- Spacer under the blades of a drone rotor: centres the hub and carries the blades' roots above the motor.
- Datum: the motor's flat top, z = 0, on the shaft's axis.
- Shaft: a 29.96 mm pilot stands 30 mm above the datum.
- Blade roots: three, together forming a flat ring of 30 to 90 mm diameter, with their underside at z = 32.5.
- Six M8 screws on 68 mm, the first at 30°, pass through everything into the shaft. Each is tightened to about 20 kN.
- At 2,100 rpm: 1,100 N of lift and 94 N m of torque.
- Turning mass counts, since thrust is controlled by speed.
- 160 a year, in the rain.

The screws squeeze this piece far harder than the rotor pulls on it: 6 x 20 = 120 kN. It is turned from 7075-T6 so that both faces are flat and parallel, then drilled and pocketed.

It is a ring 90 mm across, to match the blade roots, and 32.5 mm high. Only a 6 mm floor fits the shaft's pilot, with a 30 mm bore; above it the bore opens to 54 mm. That is enough to centre the hub, and the rest would be dead mass.

Between the screws, six curved pockets 13 mm wide go right through. They leave 2.5 mm walls inside and outside, and at least 2.3 mm round the screw holes. The pockets save 0.15 kg a rotor. About 2,080 mm2 remains, so the squeeze makes 58 MPa, small for this alloy.

The screw holes are 8.2 mm, so the pilot does the centring and not the screws. Black anodising keeps off corrosion.

The model, in build123d:

```python
"""Hub base."""

import math
from functools import cache
from build123d import *

HUB_CIRCLE = 68
BOLTS = 6
BEARING_BORE = 30
BELL_TOP = 102
HUB_D = 90
HUB_BORE = 54
HUB_FLOOR = 6
HUB_LIGHT = (72, 13, 18)
BLADE_Z = 141
ROOT_T = 13


def sin(a):
    return math.sin(math.radians(a))


def cos(a):
    return math.cos(math.radians(a))


def polar(r, a, z=0):
    return Vector(r * cos(a), r * sin(a), z)


Z = Vector(0, 0, 1)
ROOT_Z = (BLADE_Z - ROOT_T / 2, BLADE_Z + ROOT_T / 2)


def ring_of(d, count=BOLTS, start=0):
    return [tuple(polar(d / 2, start + 360 * k / count))[:2] for k in range(count)]


def half_section(points):
    """Points (radius, height) as a face to revolve about z."""
    return Face(Wire.make_polygon([(r, 0, z) for r, z in points]))


HUB_BOLTS = ring_of(HUB_CIRCLE, start=30)
HUB_BASE_H = ROOT_Z[0] - BELL_TOP
HUB_BASE = [(BEARING_BORE / 2 + 0.5, 0), (HUB_D / 2 - 0.5, 0), (HUB_D / 2, 0.5), (HUB_D / 2, HUB_BASE_H), (HUB_BORE / 2, HUB_BASE_H), (HUB_BORE / 2, HUB_FLOOR),
            (BEARING_BORE / 2, HUB_FLOOR), (BEARING_BORE / 2, 0.5)]


def hub_pocket():
    circle, width, arc = HUB_LIGHT
    with BuildSketch() as sketch:
        SlotArc(Edge.make_circle(circle / 2, start_angle=-arc / 2, end_angle=arc / 2), width)
    return sketch.face()


def hub_pockets():
    with BuildSketch() as sketch:
        with PolarLocations(0, BOLTS):
            add(hub_pocket())
    return sketch.sketch


@cache
def make_hub_base():
    with BuildPart() as part:
        revolve(half_section(HUB_BASE), Axis.Z)
        with Locations(*HUB_BOLTS):
            Hole(8.2 / 2)
        extrude(hub_pockets(), HUB_BASE_H, dir=Z, mode=Mode.SUBTRACT)
    return part.part


result = make_hub_base()
```
